Cables pass through the middle of a grease-filled robot joint. We need the part that keeps the two apart.

Datum is the face where the link meets the reducer's output; positive runs into the reducer. The link, 18 or 20 mm thick, has a 55 mm hole and carries the part, which turns with it. The reducer's bore is 59 mm. From 103 to 111 mm sits a lip seal for a 55 mm shaft, fixed in the housing. The part must end before 124 mm, where the cables fan out.

The cables need 40 mm clear inside a rubber liner with a 3 mm wall. The joint turns up to 340° at 185°/s, two shifts a day. Nobody can reach the seal without opening the joint. Yearly need: 120.

This is a pipe that doubles as a seal's running track, so the surface under the lip decides the material. C45 precision tube can be hardened and ground there. The sliding speed is low: 3.23 rad/s x 0.0275 m = 0.09 m/s.

The bore is 49 mm, which leaves 43 mm inside the liner and a 3 mm wall. The tube is 132 mm long, from −15 to 117 mm.

The first 15 mm are 54.96 mm in diameter and are bonded into the link. At 5 N/mm² that joint holds π x 55 x 15 x 5 = 13 kN and closes the gap to grease. A collar, 58 mm across and 3 mm wide, stops against the link and sets the depth. It still clears the 59 mm bore.

The far end tapers at 20° over 5.1 mm to about 51.3 mm, so it opens the lip without cutting it. The taper starts 0.9 mm beyond the seal.

CAD program (OpenSCAD, mm):

```openscad
// Large cable tube. z = 0 is its end in the link, at -15 mm from the brief's datum; z runs into the reducer.

$fn = 96;
eps = 0.01;

BOND = 0.04;  // comes off the diameter in the link, as room for retaining compound
SEAL_LEAD = 20;  // degrees, of the cone that leads a shaft into a lip seal, DIN 3760

// Large reducer
floor_level = 103;
tube_outside = 55;
tube_inside = 49;
seal_width = 8;

TUBE_START = -15;
TUBE_LEAD = 5.1;  // the length of the cone that opens the seal's lip
TUBE_LENGTH = round(floor_level + seal_width + 1 + TUBE_LEAD) - TUBE_START;

outside = [
    [tube_outside - BOND, -TUBE_START],
    [tube_outside + 3, 3 - TUBE_START],
    [tube_outside, TUBE_LENGTH]
];
inside = [[tube_inside, TUBE_LENGTH]];

// Points [r, z] along turned steps [diameter, end] from z = 0, with a lead-in on each edge that stands out.
function stepped(steps, inside = false, edge = 0.5) =
    let (way = inside ? -1 : 1, count = len(steps))
    [for (k = [0 : count - 1])
        let (
            diameter = steps[k][0],
            r = diameter / 2,
            start = k == 0 ? 0 : steps[k - 1][1],
            end = steps[k][1],
            first = k == 0 || way * (diameter - steps[k - 1][0]) > 3 * edge,
            last = k == count - 1 || way * (diameter - steps[k + 1][0]) > 3 * edge
        )
        each concat(
            first ? [[r - way * edge, start], [r, start + edge]] : [[r, start]],
            last ? [[r, end - edge], [r - way * edge, end]] : [[r, end]]
        )
    ];

function reversed(points) = [for (i = [len(points) - 1 : -1 : 0]) points[i]];

// Half section of a turned tube.
module turned(outside, inside) {
    polygon(concat(stepped(outside), reversed(stepped(inside, true))));
}

// Half section of the chips that taper the end of a shaft below the level.
module seal_lead(level, diameter, length) {
    r = diameter / 2;
    slope = tan(SEAL_LEAD);
    translate([0, level])
        polygon([
            [r, -length],
            [r + 1, -length],
            [r + 1, eps],
            [r - (length + eps) * slope, eps]
        ]);
}

module tube() {
    rotate_extrude()
        difference() {
            turned(outside, inside);
            seal_lead(TUBE_LENGTH, tube_outside, TUBE_LEAD);
        }
}

tube();
```
